Along half of a 6 m welded bed, from its middle to one end, this piece gives a guide rail a straight seat on top of a beam 100 mm wide. The rail is 34 mm wide, centred on the beam, with its base 20 mm above the beam's top; it has to be pushed sideways against something straight. M8 screws hold it every 80 mm, the first 40 mm and the last 2,840 mm from mid-bed, and reach 13 mm below its base. Under each of them the beam has a 9 mm hole, as room for the tap. A guide block can pull up with 26 kN. On the outboard side, 40 mm from the rail's centre line and 11 mm above the beam, M6 screws hold cover supports at 20, 1,480, 1,520, 2,924 and 2,964 mm from mid-bed. The welded bed is straight only within 2 mm, and the milling table is 3 m long. Two per track make 240 a year.

The bed is out by up to 2 mm, so the seat has to be cut after welding. I start from S235 flat bar, 80 × 25 mm and 3,000 mm long, which suits the table. Milling takes 5 mm off a strip 57 mm wide and leaves the seat 20 mm above the beam. The uncut strip inboard is the shoulder: 5 mm high, its face 17 mm from the centre line, where the rail's edge bears. Seat and shoulder come from one setting, so they run parallel.

Thirty-six M8 threads pass right through the 20 mm. If one screw took all 26 kN, 13 mm of thread would shear 0.75 × π × 8 × 13 = 245 mm² at 106 MPa. Five blind M6 threads in the outboard edge hold the cover supports, and the 80 mm width puts that edge where they need it.

The model, in OpenSCAD:

```openscad
// Mirrored rail pad.

$fn = 96;

PITCH = 1;  // M6
TAP_DRILL = 5;
SEAT_STOCK = 5;  // milled off the seats of the weldments, once these are stress-relieved and straight within 2
BED_L = 6000;
BED_Y = BED_L / 2;
PAD_W = 80;
PAD_T = 20;  // under the rail; what is left of the bar beside it is the rail's shoulder
RAIL_L = 1920;
RAIL_W = 34;
RAIL_PITCH = 80;
RAIL_COUNT = 3;
COVER_L = 1500;
COVER_SCREW_END = 28;
POST_SCREW_Y = 20;
POST_END = 2 * COVER_SCREW_END;
POST_SCREW_Z = 11;  // above the underside of the pad
eps = 0.01;

function spaced(count, pitch, middle = 0) =
    [for (k = [0 : count - 1]) middle + (k - (count - 1) / 2) * pitch];

SIDES = [-1, 1];
POST_YS = concat([POST_END], spaced(3, COVER_L, BED_Y), [BED_L - POST_END]);
POST_SCREW_YS = [for (y = POST_YS, e = SIDES) y + e * POST_SCREW_Y];
RAIL_SCREW_YS = spaced(floor(RAIL_COUNT * RAIL_L / RAIL_PITCH), RAIL_PITCH, BED_Y);

function thread_depth(size) = 2 * size + 1;

function drill_depth(size, pitch) = thread_depth(size) + 3 * pitch;

function drill_point(d) = d / 2 / tan(59);

// The room of a blind tapped hole, from z = 0 down.
module blind_thread(size, pitch, tap_drill) {
    core = tap_drill / 2;
    full = thread_depth(size);
    deep = drill_depth(size, pitch);
    rotate_extrude()
        polygon([
            [0, eps],
            [0, -deep - drill_point(2 * core)],
            [core, -deep],
            [core, -full],
            [size / 2, -full],
            [size / 2, eps]
        ]);
}

// Those places that lie on the near (-1) or far (1) half of the bed, from its middle.
function on_half(ys, end) = [for (y = ys) if ((y - BED_Y) * end > 0) y - BED_Y];

end = 1;

difference() {
    translate([-PAD_W / 2, end * BED_Y / 2 - BED_Y / 2, 0])
        cube([PAD_W, BED_Y, PAD_T + SEAT_STOCK]);

    // seat and shoulder
    translate([-RAIL_W / 2, -BED_L / 2, PAD_T])
        cube([PAD_W, BED_L, SEAT_STOCK + eps]);

    for (y = on_half(RAIL_SCREW_YS, end))
        translate([0, y, -eps])
            cylinder(d = 8, h = PAD_T + 2 * eps);

    for (y = on_half(POST_SCREW_YS, end))
        translate([PAD_W / 2, y, POST_SCREW_Z])
            rotate([0, 90, 0])
                blind_thread(6, PITCH, TAP_DRILL);
}
```
